- Short rivet that keeps a glued acetate grip plate from lifting off a knife's steel liner.
- Measured from the handle's middle plane, the liner runs from 1.5 to 3 mm and the plate from 3 to 7 mm where the pin sits.
- A folded blade passes the liner's inner face with as little as 0.2 mm to spare, so the pin may not stand proud there.
- The outer end shows and is polished flush with the plate.
- Acetate splits if it is spread hard. The load is light: knocks, and the pull of a failing glue line.
- Sweat, wine and damp.
- Four to a knife: 8,000 a year.

With no room for a head on either face, both ends must spread into countersinks. That calls for a soft metal which fills them under light blows, so the pin is nickel silver, cut from drawn wire and peened in place. It shows as a pale dot and may tarnish a little.

As set it is 2.6 mm thick and 5.5 mm long, from the liner's inner face to the plate's outer face. The wire starts 0.1 mm thinner and swells tight.

Each end is 3.3 mm across, but the two cones differ. In the acetate the cone is steep, 60° and about 0.6 mm deep, so polishing takes less off the head's width. The price is that it wedges the plate harder: without friction, the same push along the pin presses sideways 1.7 times as hard as in a 90° cone. Only the small flare, 0.35 mm a side, and light blows spare the acetate, so peening must stop as soon as the cone is full. In the liner it is 90° and only 0.35 mm deep, which leaves 1.15 mm of the 1.5 mm steel at full hole size. Both ends are dressed flush.

The model, in FreeCAD:

```python
"""Scale pin."""

from math import radians, tan

import FreeCAD as App
import Part
from FreeCAD import Vector

SPRING_T, LINER_T, SCALE_T = 3, 1.5, 4
CORE = SPRING_T / 2 + LINER_T
HALF = CORE + SCALE_T
PIN_D = 2.6
PIN_HEAD = 3.3
SINK_ANGLE = 60
FOOT_ANGLE = 90


def rivet(d, head, top, bottom, foot_angle=SINK_ANGLE):
    """A pin with a countersunk head at each end."""
    lip, flare, foot_flare = (head - d) / 2, tan(radians(SINK_ANGLE / 2)), tan(radians(foot_angle / 2))
    profile = Part.makePolygon([
        Vector(0, 0, bottom),
        Vector(head / 2, 0, bottom),
        Vector(d / 2, 0, bottom + lip / foot_flare),
        Vector(d / 2, 0, top - lip / flare),
        Vector(head / 2, 0, top),
        Vector(0, 0, top),
        Vector(0, 0, bottom),
    ])
    return Part.Face(profile).revolve(Vector(0, 0, 0), Vector(0, 0, 1), 360)


def scale_pin():
    return rivet(PIN_D, PIN_HEAD, HALF, SPRING_T / 2, FOOT_ANGLE)


result = scale_pin()
Part.show(result)
```
